- Seals a water tube where it passes from the water chamber to the pump chamber of a robot cleaner's tank.
- Tube: soft silicone, 2.5 mm outside, at right angles to the wall.
- Wall: ABS, 1.6 mm thick. It has a U-shaped notch of 3 mm radius, open at the top, centred 3 mm below the wall's upper edge.
- A flat cover is later welded onto that edge and closes the notch. Its welding ridge, 0.4 mm proud, follows the middle of the wall and runs on across the notch, in a groove 1.4 mm wide and 0.3 mm deep.
- Water stands up to 46 mm deep and slops about as the robot moves; the pump's side must stay dry.
- The part is dropped in by hand before the cover goes on, and cannot be reached afterwards.
- 60,000 a year.

Since the cover closes the notch, it can also do the squeezing. The grommet copies the notch, round below and flat on top, but is 0.35 mm larger all round. When the cover comes down, the 2.1 mm of rubber round the tube is pressed by about a sixth. The hole, moulded at the tube's own 2.5 mm, then grips the tube too. One squeeze seals both, ample for 46 mm of water, under 0.5 kPa. Over the notch the cover's welding ridge finds no ABS to melt on, so along its line it bites 0.4 mm deeper, 0.75 mm in all; the rubber that it pushes aside has room in the groove beside it.

Silicone keeps its spring for years under such a squeeze and does not mind water. It is pressed in a simple two-part mould.

A flange 1.1 mm thick and 1.05 mm wider than the body lies on the water side, so the grommet cannot be drawn through toward the pump. Its top is flush with the body's, so the cover presses it by the same 0.35 mm and no more. The body is 2.9 mm long and stands 1.2 mm past the wall on the other side, which keeps it square in the notch.

The part in FreeCAD (millimetres):

```python
"""Tube grommet. Origin at the centre of the notch, midway through the wall; y up, z along the tube toward the water.
It is squeezed by 0.35 all round, between its notch and the cover."""

import FreeCAD as App
import Part
from FreeCAD import Vector

TUBE_D = 2.5
GROMMET_R = 3


def seal(r, start, end):
    top = GROMMET_R + 0.35
    sides = Part.makePolygon([Vector(r, 0, start), Vector(r, top, start), Vector(-r, top, start), Vector(-r, 0, start)])
    arc = Part.Arc(Vector(-r, 0, start), Vector(0, -r, start), Vector(r, 0, start)).toShape()
    return Part.Face(Part.Wire(sides.Edges + [arc])).extrude(Vector(0, 0, end - start))


grommet = seal(GROMMET_R + 0.35, -2, 0.9)
grommet = grommet.fuse(seal(GROMMET_R + 1.4, 0.9, 2))
grommet = grommet.cut(Part.makeCylinder(TUBE_D / 2, 4, Vector(0, 0, -2)))

result = grommet.removeSplitter()
Part.show(result)
```
